One side of a plasma head serves as earthed electrode, cooler and frame, and takes 250 W through a flat discharge face whose ends meet the opposite wall. With x from that face, y from mid-length and z from the nozzle plate's top, it stands on that plate (to x = 25 mm) and carries a gas distributor at z = 46 mm (to x = 13 mm), both joints being gas-tight and conducting, with M4 screws at y = ±50, ±150 and ±250 mm: at x = 17 mm for the plate, undone from above, and x = 8 mm for the distributor. End caps at y = ±270 mm have M5 screws at (x, z) = (11, 13) and (26, 37); the rear one delivers 2 L/min of coolant at (26, 21), which leaves on top by an R1/8 coupling at y = -225 mm, and M6 hangers at y = -180 and 240 mm, all at x = 26 mm, carry about 20 N each; 60 a year.

Heat and current both cross this wall, so I mill it from 6061 bar, 36 × 46 × 540 mm. From the discharge face to the water is 22.5 mm of metal, and the heat crowds from 46 mm of height into a 7 mm bore whose axis is 26 mm deep. That costs about 250 × ln(2 × 46 / (π × 7) × sinh(2π × 26 / 46)) / (2π × 167 × 0.5) = 2 K.

The 7 mm water bore is gun-drilled from the rear end and stops just past the coupling's port, so the front end needs no plug. At 2 L/min the coolant runs at 33,300 / 38.5 = 870 mm/s.

The nozzle plate's screws pass down through the wall. Their 8 mm counterbores begin where the distributor ends, so a key reaches them with the distributor in place. A groove 2.6 × 1.5 mm in the top and another in the underside each take a 2 mm sealing cord.

The discharge face has 1 mm radii at its upper and lower edges, where a sharp corner would concentrate the field. The wall is hard anodised, but the joint faces are masked, as the coating would block the return current.

The model, in CadQuery:

```python
"""Head wall. Earthed electrode.

Here x = 0 lies 9 mm before the discharge face, and z = 0 lies 8 mm under the nozzle plate's top: the brief's x and z are 9 and 8 mm less.
"""

import cadquery as cq

CLEAR = {3: 3.4, 4: 4.5, 5: 5.5, 6: 6.6, 8: 9}  # clearance holes
PITCH = {3: 0.5, 4: 0.7, 5: 0.8, 6: 1, 8: 1.25, 16: 2}
RUN_OUT = 3
G18, G18_PITCH, G18_LONG = 9.73, 0.907, 6  # Rp1/8 port, for an R1/8 stud
HEAD_W = 90
BODY_L = 540
END_CAP_Z = 14
NOZZLE_W = 68
NOZZLE_T = 8
WALL_TOP = 54
WALL_EDGE = 1
ELECTRODE_T = 12
POTTING_T = 0.5
DISCHARGE_GAP = 1
DIELECTRIC_T = 1.5
RECESS_X = ELECTRODE_T / 2 + POTTING_T
WALL_X = RECESS_X + DIELECTRIC_T + DISCHARGE_GAP
HEAD_SCREW_X, NOZZLE_SCREW_X, NOZZLE_SCREW_SINK, HEAD_SCREW_YS = 17, 26, 3, (-250, -150, -50, 50, 150, 250)
CORD_X = 12.5
NOZZLE_CORD_X = 20.5
CORD_RUN = 531
CORD_GROOVE = (2.6, 1.5)
WATER_X = 35
WATER_Z = 29
WATER_D = 7
WATER_RISER = 6.5
WATER_PORT_Y = -225
WATER_L = BODY_L / 2 - WATER_PORT_Y + WATER_D  # drilled from the rear end to just past the port
END_SCREWS = [(20, 21), (WATER_X, 45)]
HANGER_YS = (-180, 240)


def holes(body, place, points, d, deep):
    """Blind holes. A negative depth runs against the normal of the workplane."""
    return body.cut(place.pushPoints(points).circle(d / 2).extrude(deep))


def core_drill(size, pitch):
    return round(size - pitch + 0.01, 1)


def tapped_holes(body, place, points, size, deep, pitch=None, way=-1):
    """Blind threads, with the core hole that runs on under them."""
    pitch = pitch or PITCH[size]
    body = holes(body, place, points, size, way * deep)
    return holes(body, place, points, core_drill(size, pitch), way * (deep + RUN_OUT * pitch))


CAP_HEAD = {3: (5.5, 2.5), 4: (7, 3), 5: (8.5, 4), 6: (10, 5), 8: (13, 6)}  # head, key

wide, deep = CORD_GROOVE
foot, out = NOZZLE_W / 2, HEAD_W / 2
port = [(WATER_X, WATER_PORT_Y)]

top = cq.Workplane("XY", origin=(0, 0, WALL_TOP))
bottom = cq.Workplane("XY", origin=(0, 0, NOZZLE_T))
front = cq.Workplane("XZ", origin=(0, -BODY_L / 2, 0))
rear = cq.Workplane("XZ", origin=(0, BODY_L / 2, 0))

# One side of the head, up to the earthed face of the discharge gap
wall = (
    cq.Workplane("XZ")
    .polyline([
        (WALL_X, NOZZLE_T), (foot, NOZZLE_T), (foot, END_CAP_Z),
        (out, END_CAP_Z), (out, WALL_TOP), (WALL_X, WALL_TOP),
    ])
    .close()
    .extrude(BODY_L / 2, both=True)
    .faces("<X").edges("|Y").fillet(WALL_EDGE)
)

# Water bore along its length, with the port on top
wall = holes(wall, rear, [(WATER_X, WATER_Z)], WATER_D, WATER_L)
wall = holes(wall, top, port, WATER_RISER, WATER_Z - WALL_TOP)
wall = tapped_holes(wall, top, port, G18, G18_LONG + 2, G18_PITCH)

# Cord grooves
wall = wall.cut(top.center(CORD_X, 0).slot2D(CORD_RUN + wide, wide, 90).extrude(-deep))
wall = wall.cut(bottom.center(NOZZLE_CORD_X, 0).slot2D(CORD_RUN + wide, wide, 90).extrude(deep))

# Screws
wall = tapped_holes(wall, top, [(HEAD_SCREW_X, y) for y in HEAD_SCREW_YS], 4, 12)
wall = (
    wall.copyWorkplane(top)
    .pushPoints([(NOZZLE_SCREW_X, y) for y in HEAD_SCREW_YS])
    .cboreHole(CLEAR[4], CAP_HEAD[4][0] + 1, NOZZLE_SCREW_SINK)
)
wall = tapped_holes(wall, top, [(WATER_X, y) for y in HANGER_YS], 6, 12)
wall = tapped_holes(wall, front, END_SCREWS, 5, 12)
wall = tapped_holes(wall, rear, END_SCREWS, 5, 12, way=1)

result = wall
```
